Two supports under the front of a cargo drone's dome take the hatch's front screws, and so hold the dome down as well. Each stands on a level plate 1.5 mm thick and is fastened from below through one 3.4 mm hole, whose axis is the datum. The dome's inner skin passes 0.25 mm over the support's top. There an M3 screw comes in square to the skin, through a point 81.8 mm above the plate and 1 mm inboard of the datum, leaning outboard by 35.5° from vertical. The load is the hand-tight screw and the dome's shaking in flight and landing. We need 48 a year.

The awkward part is the seat: it is 82 mm up and tilted by 35.5°. Printed in PA12, the slanted face and its hole cost nothing extra, and 48 a year don't justify a mould.

The post is a 15 mm round. Its top is cut parallel to the dome, with a 4 mm hole, 10 mm deep, for a melted-in M3 insert. That hole runs inward as it goes down, so I move the post's axis 2 mm further inboard than the seat. This leaves about 2 mm of wall beside the hole's end; without the shift it would nearly break out.

Between the ends the post is open on its outboard side, by a slot 9 mm wide. What remains is a channel with walls of 3 mm at their middles, which thin to 1.1 mm at the slot's two inner corners. That is still enough for a hand-tight screw, and lighter than a solid bar. A 2.3 mm pilot hole in the foot, 11 mm deep, takes a tapping screw through the plate.

CAD program (FreeCAD, mm):

```python
"""Hatch post."""

from math import hypot, sqrt

import FreeCAD as App
import Part
from FreeCAD import Vector

PLATE_T = 1.52
ARM_Z = 795
CLAMP_H = 70
UPPER_UNDER = ARM_Z + CLAMP_H / 2
UPPER_TOP = UPPER_UNDER + PLATE_T
DOME_POST_D = 15
DOME = (390, 208, 790)
DOME_WALL = 1.4
SKIN_GAP = 0.25
HATCH_SCREWS = [(x, y) for y in (-291, -109) for x in (-113, 113)]

HATCH_POSTS = HATCH_SCREWS[:2]


def ellipse_z(form, r):
    radius, height, centre = form
    return height * sqrt(1 - (r / radius) ** 2)


def on_form(form, point):
    """The place on a form's outside at this point, with z pointing out."""
    radius, height, centre = form
    out = Vector(point[0] / radius**2, point[1] / radius**2, (point[2] - centre) / height**2)
    return App.Placement(Vector(*point), App.Rotation(Vector(0, 0, 1), out))


def on_dome(x, y):
    return on_form(DOME, (x, y, DOME[2] + ellipse_z(DOME, hypot(x, y))))


HATCH_POST_R = hypot(*HATCH_POSTS[0])


def post_top(r):
    """The seat of a post that stands on +x at this radius, SKIN_GAP under the dome's inside, seen from the post's foot."""
    foot = App.Placement(Vector(-r, 0, -UPPER_TOP), App.Rotation())
    inward = App.Placement(Vector(0, 0, -DOME_WALL - SKIN_GAP), App.Rotation())
    return foot * on_dome(r, 0) * inward


r = HATCH_POST_R
size = 3
lean = 2

top = post_top(r)
post_x = top.Base.x - lean

post = Part.makeCylinder(DOME_POST_D / 2, 140, Vector(post_x, 0, 0))
above = Part.makeBox(160, 80, 120, Vector(-80, -40, 0)).transformed(top.toMatrix())
slot = Part.makeBox(DOME_POST_D, 9, top.Base.z - 28, Vector(post_x - 4.5, -4.5, 13))
top_hole = Part.makeCylinder((size + 1) / 2, 10, Vector(0, 0, -10)).transformed(top.toMatrix())
foot_hole = Part.makeCylinder(2.3 / 2, 11)

result = post.cut(above).cut(slot).cut(top_hole).cut(foot_hole)
Part.show(result)
```
